Shoulder column of a robot arm, standing on a turning plate. Datum: the turning axis at the plate's top; x forward, y left, z up.

- Plate: M16 screws from below at (84 and 288, -72 and 142), (65 and 307, 35), (186, -94 and 164), entering up to 25; 10 mm dowels at (135, -94) and (237, 164), standing 16 proud.
- Shoulder axis across the arm, at x 350, z 365.
- Shoulder reducer on the right, its seat at y -20: flange 420, pilot 130, sixteen M12 on a 390 circle.
- Its motor goes in from the left, seat at y 20: flange 180 square, spigot 130, four M12 on a 215 circle.
- Keep x below 25 free for cables and another motor.
- Shoulder torque peaks at 21 kN m; the arm must not sway.
- Three a year.

It joins a level foot to an upright ring, offset forward, with a motor inside. A hollow casting does that in one piece, and at three a year sand moulds are the fitting way. Ductile iron adds stiffness and stands shock.

The foot is about 36 to 49 mm thick round its edge, where the screws enter blind threads 27 deep. Above it the side and rear walls thin to about 22 mm. Taken as a box, the neck sees 21 kN m / 2.2 × 10⁶ mm³, some 10 MPa, so stiffness rules, not strength.

The shoulder is a ring 456 across. A 40 mm web carries the reducer on one side and the motor on the other, with one 130 mm bore lining them up. The motor sits in a well 396 wide, open to the left.

Two cores form well and foot. Outside faces have draft, and machined ones a few millimetres of stock, reached from three sides.

The part in build123d (millimetres):

```python
"""Rotating column. Here x points up, with the plate's top at x 385; y points forward and z to the left, both from the turning axis."""

import math
from bisect import bisect
from itertools import accumulate
from build123d import *

X = Vector(1, 0, 0)
Z = Vector(0, 0, 1)
LOW = (Align.CENTER, Align.CENTER, Align.MIN)
PITCH_OF = {3: 0.5, 4: 0.7, 5: 0.8, 6: 1, 8: 1.25, 10: 1.5, 12: 1.75, 16: 2, 20: 2.5}  # ISO coarse threads


def grid(xs, ys):
    return [(x, y) for x in xs for y in ys]


def both(size, middle=0):
    return (middle - size, middle + size)


def ring(circle, count, first=45, middle=(0, 0)):
    """Points on a bolt circle."""
    turns = [math.radians(first + 360 * k / count) for k in range(count)]
    return [(middle[0] + circle / 2 * math.cos(t), middle[1] + circle / 2 * math.sin(t)) for t in turns]


def at_x(x, points):
    return [(x, y, z) for y, z in points]


def at_z(z, points):
    return [(x, y, z) for x, y in points]


SHOULDER_X = 350
SHOULDER_Z = 750
A1_GEAR = dict(d=440, high=100, floor=42, circle=410, count=12, screw=12, out=366, out_circle=290, out_count=8, out_screw=16, pilot=130, shaft=32, off=120, hollow=56)
A2_GEAR = dict(d=420, high=110, floor=42, circle=390, count=16, screw=12, out=346, out_circle=200, out_count=16, out_screw=16, pilot=130, shaft=32, off=0, hollow=0)
MAIN_MOTOR = dict(side=180, long=310, gear=0, circle=215, screw=12, spigot=130, shaft=32, out=80)
STOCK = 3  # left on the castings' machined faces
DRAFT = math.tan(math.radians(2))
BASE_HIGH = 245
TABLE_Z = BASE_HIGH + A1_GEAR["high"]
TABLE_T = 40
TABLE_TOP = TABLE_Z + TABLE_T
COLUMN_BOLTS = grid(both(102, 186), both(107, 35)) + grid(both(121, 186), [35]) + grid([186], both(129, 35))
COLUMN_DOWELS = [(135, -94), (237, 164)]
LINK_FACE = 130
CHEEK_FACE = A2_GEAR["high"] - LINK_FACE
COLUMN_MID, COLUMN_R, COLUMN_LEFT, COLUMN_WELL = 50, 228, 126, 396
COLUMN_ROWS = [(370, 42, 322, -122, 188, 3.6, COLUMN_MID), (410, 45, 335, -116, 186, 3.6, COLUMN_MID), (470, 66, 410, -62, 160, 3.6, COLUMN_MID), (530, 90, 485, -13, 123, 3.8, COLUMN_MID),
               (620, 118, 530, -10, 120, 4, COLUMN_MID), (720, 140, 540, -8, 114, 4, COLUMN_MID)]
COLUMN_ROOM = [(300, 86, 286, -72, 142, 3.4, COLUMN_MID), (410, 86, 292, -70, 140, 3.4, COLUMN_MID), (470, 96, 366, -28, 128, 3.4, COLUMN_MID), (530, 112, 436, 11, 101, 3.6, COLUMN_MID), (640, 142, 470, 14, 98, 3.6, COLUMN_MID)]


def facing(point, way):
    """A place whose z points along way."""
    return Plane(Vector(point), z_dir=way).location


def outline(points, radius=0, plane=Plane.XY):
    with BuildSketch(plane) as sketch:
        Polygon(*points, align=None)
        if radius:
            fillet(sketch.vertices(), radius)
    return sketch.sketch


def half_section(outside, inside=None):
    """The section of a round piece, from (diameter, z) points with z rising."""
    inside = inside or [(0, outside[0][1]), (0, outside[-1][1])]
    return outline([(d / 2, z) for d, z in outside + inside[::-1]], plane=Plane.XZ)


def bore(points, d, way, deep):
    """Holes from the points along way."""
    if points:
        with Locations(*[facing(p, way) for p in points]):
            Cylinder(d / 2, deep, align=LOW, mode=Mode.SUBTRACT)


def blind_tap(points, d, way, deep):
    """Tapped holes that end in the metal: the thread, and the core hole three pitches further."""
    bore(points, d, way, deep)
    bore(points, round(d - PITCH_OF[d], 1), way, deep + 3 * PITCH_OF[d])


def blind_seat(points, d, way, deep):
    """Holes that end in the metal, with the drill's point."""
    bore(points, d, way, deep)
    with Locations(*[facing(Vector(p) + way * deep, way) for p in points]):
        Cone(d / 2, 0, d / 2 / math.tan(math.radians(59)), align=LOW, mode=Mode.SUBTRACT)


def motor_bolts(motor, middle=(0, 0)):
    return ring(motor["circle"], 4, 45, middle)


def section(x, y0, y1, z0, z1, n, mid):
    """The outline across X at x, widest at height mid; n: 2 an ellipse, 4 nearly square. Both halves lean in from mid, for draft."""
    y, half, edges = (y0 + y1) / 2, (y1 - y0) / 2, []
    for high in (z1 - mid, z0 - mid):
        lean = 1.5 * DRAFT * abs(high)
        turns = [k * math.pi / 400 for k in range(401)]
        rise = [abs(math.sin(t)) ** (2 / n) if 0 < k < 400 else 0 for k, t in enumerate(turns)]
        fine = [Vector(x, y + (half - lean * r) * math.copysign(abs(math.cos(t)) ** (2 / n), math.cos(t)), mid + high * r) for t, r in zip(turns, rise)]
        run = [0, *accumulate((b - a).length for a, b in zip(fine, fine[1:]))]
        spots = [(bisect(run, s := run[-1] * k / 12) - 1, s) for k in range(1, 12)]
        points = [fine[0], *(fine[i] + (fine[i + 1] - fine[i]) * ((s - run[i]) / (run[i + 1] - run[i])) for i, s in spots), fine[-1]]
        ways = [Vector(0, -lean, way * high).normalized() * (run[-1] / 12) for way in (1, -1)]
        edges.append(Edge.make_spline(points, ways, parameters=list(range(13)), scale=False))
    return Wire(edges)


def sculpt(rows, count=16):
    """A smooth solid along X, lofted at even steps on curves that pass through the rows and never overshoot them."""
    steps = [b[0] - a[0] for a, b in zip(rows, rows[1:])]
    rates = [[(v - u) / h for u, v in zip(a, b)] for a, b, h in zip(rows, rows[1:], steps)]
    slopes = [rates[0], *([2 * p * q / (p + q) if p * q > 0 else 0 for p, q in zip(a, b)] for a, b in zip(rates, rates[1:])), rates[-1]]
    wires = []
    for i in range(count):
        x = rows[0][0] + i * sum(steps) / (count - 1)
        k = min(bisect([r[0] for r in rows], x) - 1, len(steps) - 1)
        t, h = (x - rows[k][0]) / steps[k], steps[k]
        wires.append(section(*[(1 + 2 * t) * (1 - t) ** 2 * a + t * (1 - t) ** 2 * h * p + t * t * (3 - 2 * t) * b + t * t * (t - 1) * h * q for a, b, p, q in zip(rows[k], rows[k + 1], slopes[k], slopes[k + 1])]))
    return Solid.make_loft(wires)


def drum(x, y, r, z0, mid, z1, edge=6):
    """A hub along z, drafted both ways from the parting."""
    low, high = 2 * (r - (mid - z0) * DRAFT), 2 * (r - (z1 - mid) * DRAFT)
    with BuildPart() as p:
        revolve(half_section([(low - 2 * edge, z0), (low, z0 + edge), (2 * r, mid), (high, z1 - edge), (high - 2 * edge, z1)]), Axis.Z)
    return Pos(x, y, 0) * p.part


def gable(x, way, mid):
    """Cuts a lofted body's end at x with draft to both sides of the parting."""
    with BuildPart() as p:
        extrude(outline([(x, mid), (x - way * 6, mid + 300), (x + way * 200, mid + 300), (x + way * 200, mid - 300), (x - way * 6, mid - 300)], plane=Plane.XZ), 800, both=True)
    return p.part


def seat(at, way, d, deep=STOCK + 1, inner=0):
    """A machined face or bore: its floor lies at the point, and all within d is cut away along way."""
    return dict(at=Vector(at), way=way, d=d, deep=deep, inner=inner)


def machine(seats):
    for s in seats:
        with BuildSketch(Plane(s["at"], z_dir=s["way"])) as sketch:
            Circle(s["d"] / 2)
            if s["inner"]:
                Circle(s["inner"] / 2, mode=Mode.SUBTRACT)
        extrude(sketch.sketch, s["deep"], dir=s["way"], mode=Mode.SUBTRACT)


def case_bolts(gear, middle=(0, 0)):
    return ring(gear["circle"], gear["count"], 180 / gear["count"], middle)


COLUMN_FOOT = (182, 33)
COLUMN_FOOT_D = 390
SHOULDER = (SHOULDER_Z, SHOULDER_X)
COLUMN_FLOOR = CHEEK_FACE + TABLE_T
COLUMN_SEATS = [seat((TABLE_TOP, *COLUMN_FOOT), -X, COLUMN_FOOT_D, 6, 170), seat((*SHOULDER, CHEEK_FACE), -Z, 2 * COLUMN_R + 2), seat((*SHOULDER, COLUMN_FLOOR), Z, 262), seat((*SHOULDER, COLUMN_LEFT), Z, 2 * COLUMN_R - 6, inner=COLUMN_WELL - 16),
                seat((*SHOULDER, COLUMN_FLOOR + 1), -Z, A2_GEAR["pilot"], TABLE_T + 1)]


def column_shapes():
    """The outer body, and the two cores: one hollows its foot, and one the motor's well."""
    with BuildPart() as outer:
        add(sculpt(COLUMN_ROWS))
        add(gable(TABLE_TOP - 5.5, -1, COLUMN_MID), mode=Mode.SUBTRACT)
        add(drum(*SHOULDER, COLUMN_R, CHEEK_FACE - STOCK, COLUMN_MID, COLUMN_LEFT + STOCK, 4))
    with BuildPart() as foot:
        add(sculpt(COLUMN_ROOM, 12))
        add(gable(COLUMN_ROOM[0][0] + 10, -1, COLUMN_MID), mode=Mode.SUBTRACT)
        bore([(*SHOULDER, -100)], COLUMN_WELL + 44, Z, 300)
    return outer.part, [foot.part, drum(*SHOULDER, COLUMN_WELL / 2, COLUMN_FLOOR + STOCK, COLUMN_MID, COLUMN_LEFT + 50, 8)]


outer, cores = column_shapes()
with BuildPart() as p:
    add(outer)
    add(cores, mode=Mode.SUBTRACT)
    machine(COLUMN_SEATS)
    blind_tap(at_x(TABLE_TOP, COLUMN_BOLTS), 16, X, 27)
    blind_seat(at_x(TABLE_TOP, COLUMN_DOWELS), 10, X, 19)
    blind_tap(at_z(CHEEK_FACE, case_bolts(A2_GEAR, SHOULDER)), 12, Z, 26)
    bore(at_z(COLUMN_FLOOR, motor_bolts(MAIN_MOTOR, SHOULDER)), 12, -Z, TABLE_T)

result = p.part
```
